An 80 kg battery is pushed sideways into a robot by hand, along two steel runners, each 750 long and 30 wide. Design the sliding layer that goes on one runner. With 200 robots a year, we need 400.

Measure lengthwise from the runner's middle. The battery is 192 mm high and must pass under a chassis rail that is 198 mm above the runner's top. Once in place it is held by an M8 screw at 322 mm on either side, which goes down through the layer into the runner. For holding the layer itself, the runner has M4 threads at −345, 0 and 345. The layer wears, and nothing may then scratch the battery's case. Cement dust gets in.

Height is the tight limit: 198 − 192 leaves 6 mm for the layer and the battery's clearance together. I take 4 mm, so 2 mm stays free under the rail.

Acetal slides dry on painted steel, where grease would collect cement dust. With a friction of about 0.25, moving the battery takes 80 × 9.81 × 0.25 = 200 N, which one person can push.

The strip is sawn to 740 mm from 30 mm wide stock, so it covers the runner's full width and stops 5 mm short of each end. Three countersunk M4 screws hold it, with their heads 1 mm below the surface. That millimetre is the wear allowance: until it is used up, no steel touches the case. Two plain 9 mm holes let the battery's M8 screws through.

The model, in CadQuery:

```python
"""Battery skid."""

import cadquery as cq

CLEAR = {3: 3.4, 4: 4.5, 5: 5.5, 6: 6.6, 8: 9, 10: 11, 12: 13.5}
SUNK_HEAD = 2.24  # ISO 10642, in diameters
RUNNER_W = 30
SKID_T = 4
SKID_WEAR = 1
SKID_LENGTH = 740
SKID_SCREWS_X = (-345, 0, 345)
BATTERY_LUG_X = 322
SIDES = (1, -1)

skid = (
    cq.Workplane("XY")
    .box(SKID_LENGTH, RUNNER_W, SKID_T)
    .faces(">Z")
    .workplane()
    .pushPoints([(side * BATTERY_LUG_X, 0) for side in SIDES])
    .hole(CLEAR[8])
    .faces(">Z")
    .workplane(origin=(0, 0, SKID_T / 2))
    .pushPoints([(x, 0) for x in SKID_SCREWS_X])
    .cskHole(CLEAR[4], SUNK_HEAD * 4 + 2 * SKID_WEAR, 90)
)

result = skid
```
